The front scanner of a driverless truck sits behind a curved steel guard, and the guard needs a top edge that takes knocks and doesn't cut shins: no radius under 5 mm. Heights are from the floor, the rest from the centre of the guard's curve. The guard's wall is 6.35 thick with an outer radius of 322, spans 58° each side of the middle, and ends at a height of 150. A top plate with an edge radius of 306 lies between heights of 157 and 163.4. The truck's bumper face is 159 in front of the centre and must not be touched. Nothing may stand above 175, where the scanner looks out. The wall and the top plate are weldable steel, the bumper is ductile iron; we build 300 trucks a year.

Between the top plate's edge at 306 and the wall's outer face at 322 lie exactly 16 mm. A 16 round bar fills that gap, finishes flush with the wall and shows an 8 mm radius all along its length.

It is S235, bent cold to a single arc of 314 mean radius over 116°, about 636 long. A solid bar dents less than a tube of the same size, and it gives the two thinner plates a stout edge to be welded to.

The bar rests on the inner edge of the wall's top, so it stands from 150 to 166 high. That holds the top plate's edge near its mid-height and stays 9 below the scanner's limit. Its ends are cut square to the arc, and the edge of each is rounded to 5 mm before the bar is welded in. Left sharp, the ends would miss the least radius of 5 mm, with their outer corners about 12 in front of the bumper, where a shin can meet them. The rounded ends stop about 5 short of the bumper face. It is painted with the welded guard.

The part in build123d (millimetres):

```python
"""Guard rim.

The origin is the centre of the guard's curve at the bar's mid-height, 158 above the floor; -y is forward.
SKIRT_FRONT and GUARD_FRONT count from the truck's own zero, 144 in front of that centre.
"""

from build123d import *

SKIRT_FRONT = -15
GUARD_HALF = 280
GUARD_FRONT = -178
GUARD_RIM = 16
GUARD_SAG = SKIRT_FRONT - GUARD_FRONT
GUARD_RADIUS = round((GUARD_HALF**2 + GUARD_SAG**2) / (2 * GUARD_SAG))
GUARD_ANGLE = 58  # each side of the centre line
GUARD_END_RADIUS = 5  # the least that a shin may meet

with BuildPart() as rim:
    with BuildSketch(Plane.XZ.rotated((0, 0, -90 - GUARD_ANGLE))):
        with Locations((GUARD_RADIUS - GUARD_RIM / 2, 0)):
            Circle(GUARD_RIM / 2)
    revolve(axis=Axis.Z, revolution_arc=2 * GUARD_ANGLE)
    fillet([e for end in rim.faces().filter_by(GeomType.PLANE) for e in end.edges()], GUARD_END_RADIUS)

result = rim.part
```
